- Carries the motor and the ball screw's thrust bearing inside an exoskeleton's joint drive; a belt behind it joins the two shafts.
- Datum: the bearing's front face and the screw's axis.
- Bearing: 30 mm outside, 14 mm long, held from the front by a plate on four M3 screws. Thrust: 4.4 kN either way.
- Motor: in front, its axis 67.7 mm below the screw's; body 40 mm, pilot 22 mm, four M3 on a 32 mm circle. Its 6 mm shaft reaches 18 mm past its mounting face.
- Belt: runs from 17.5 to 26.5 mm behind the datum, and a pulley flange begins at 16 mm. It is tensioned by moving the motor, about 2 mm in all.
- Housing: two halves with inner walls 36 mm apart. Their grooves, 3 mm deep, are cut to suit this part, and M4 screws come in from both sides.
- A belt cover hangs on one M4 screw from behind.
- 240 a year.

Bearing and motor must stay parallel for the belt, so both seats are milled in one set-up in a single 7075 plate. It is 15.5 mm thick: 14 mm for the bearing and a 1.5 mm shoulder behind it. Backward thrust shears that shoulder at 4,400 / (π × 30 × 1.5) = 31 MPa.

On the front face, the motor's shaft would end just as the belt begins. I therefore sink its mounting face by 9 mm, and the shaft then reaches across the full belt. Pilot, shaft and screws sit in slots with 2 mm of travel for tensioning. The motor's screw heads are sunk 3.1 mm from behind, clear of the pulley.

The plate is 42 mm wide, so its edges fill the housing's grooves, and 0.8 mm chamfers lead them in. Two M4 threads in each edge hold it there.

CAD program (CadQuery, mm):

```python
"""Bulkhead. x runs to the rear and y up; the bearing's front face lies at x = 152, and the screw's axis at y = 37.5, z = 0."""

import cadquery as cq

PITCH = {2.5: 0.45, 3: 0.5, 4: 0.7, 5: 0.8, 6: 1, 8: 1.25}
CLEAR = {2.5: 2.9, 3: 3.4, 4: 4.5, 5: 5.5, 6: 6.6}
HALF = 27
TOP = 68
SCREW_BEARING = (10, 16, 30, 14)  # 3200-2RS
SCREW_Y = 37.5
BULKHEAD_X, BULKHEAD_T, BULKHEAD_HALF, BULKHEAD_TOP = 152, 15.5, 21, 58.5
BULKHEAD_BACK = BULKHEAD_X + BULKHEAD_T
BULKHEAD_SCREWS = [(160, 54), (160, 4)]
RETAINER_SCREWS = [(SCREW_Y + y, side * z) for y, z in ((18, 3.8), (-14, 12)) for side in (-1, 1)]
MOTOR_Y = -30.2
MOTOR_D = 40
MOTOR_X = 161
MOTOR_PILOT = 22
MOTOR_CIRCLE = 32
MOTOR_SHAFT = 6
MOTOR_SLIDE, MOTOR_SCREW_X = (-0.7, 1.3), BULKHEAD_BACK - 3.1  # the motor's slots: to tension the belt, and to slacken it
BELT_COVER_SCREW = 4


def across(x):
    """A workplane across the x axis, with y and z as its local axes."""
    return cq.Workplane("YZ", origin=(x, 0, 0))


def slots(x, spots, width, depth):
    """Slots for the motor's slide, around its nominal spots."""
    low, high = MOTOR_SLIDE
    centres = [(y + (low + high) / 2, z) for y, z in spots]
    return across(x).pushPoints(centres).slot2D(high - low + width, width).extrude(depth)


def tapped(spots, d, depth):
    """Blind threads, with the core drilled three pitches further."""
    thread = spots.circle(d / 2).extrude(depth)
    core = spots.circle((d - PITCH[d]) / 2).extrude(depth + 3 * PITCH[d])
    return thread.union(core)


shaft = [(MOTOR_Y, 0)]
screws = [(MOTOR_Y + y * MOTOR_CIRCLE / 2, z * MOTOR_CIRCLE / 2) for y, z in ((1, 0), (0, 1), (-1, 0), (0, -1))]

plate = (
    across(BULKHEAD_X)
    .moveTo(MOTOR_Y - 2, -BULKHEAD_HALF)
    .lineTo(BULKHEAD_TOP, -BULKHEAD_HALF)
    .lineTo(BULKHEAD_TOP, BULKHEAD_HALF)
    .lineTo(MOTOR_Y - 2, BULKHEAD_HALF)
    .threePointArc((MOTOR_Y - 2 - BULKHEAD_HALF, 0), (MOTOR_Y - 2, -BULKHEAD_HALF))
    .close()
    .extrude(BULKHEAD_T)
    .faces("|X")
    .edges()
    .chamfer(0.8)  # leads into the grooves
)

motor_space = (
    across(BULKHEAD_X)
    .moveTo(-TOP, -HALF)
    .rect(MOTOR_Y + MOTOR_D / 2 + 2.2 + TOP, 2 * HALF, centered=False)
    .extrude(MOTOR_X - BULKHEAD_X)
)

# the bearing's seat with its 90 degree mouth, and the smaller hole behind it
seat_r, seat_depth = SCREW_BEARING[2] / 2, SCREW_BEARING[3]
bearing_seat = (
    cq.Workplane("XY", origin=(BULKHEAD_X, SCREW_Y, 0))
    .polyline(
        [
            (0, 0),
            (0, seat_r + 0.5),
            (0.5, seat_r),
            (seat_depth, seat_r),
            (seat_depth, seat_r - 2.5),
            (BULKHEAD_T, seat_r - 2.5),
            (BULKHEAD_T, 0),
        ]
    )
    .close()
    .revolve(360, (0, 0, 0), (1, 0, 0))
)

side_screws = tapped(cq.Workplane("XY", origin=(0, 0, -BULKHEAD_HALF)).pushPoints(BULKHEAD_SCREWS), 4, 12)

plate = (
    plate.cut(motor_space)
    .cut(bearing_seat)
    .cut(slots(MOTOR_X, shaft, MOTOR_PILOT + 0.1, 2.2))
    .cut(slots(MOTOR_X, shaft, MOTOR_SHAFT + 3, BULKHEAD_T))
    .cut(slots(MOTOR_X, screws, CLEAR[3], BULKHEAD_T))
    .cut(slots(MOTOR_SCREW_X, screws, 6, BULKHEAD_T))
    .cut(tapped(across(BULKHEAD_X).pushPoints(RETAINER_SCREWS), 3, 8.5))
    .cut(across(BULKHEAD_X).moveTo(BELT_COVER_SCREW, 0).circle(2).extrude(BULKHEAD_T))
    .cut(side_screws)
    .cut(side_screws.mirror("XY"))
)

result = plate
```
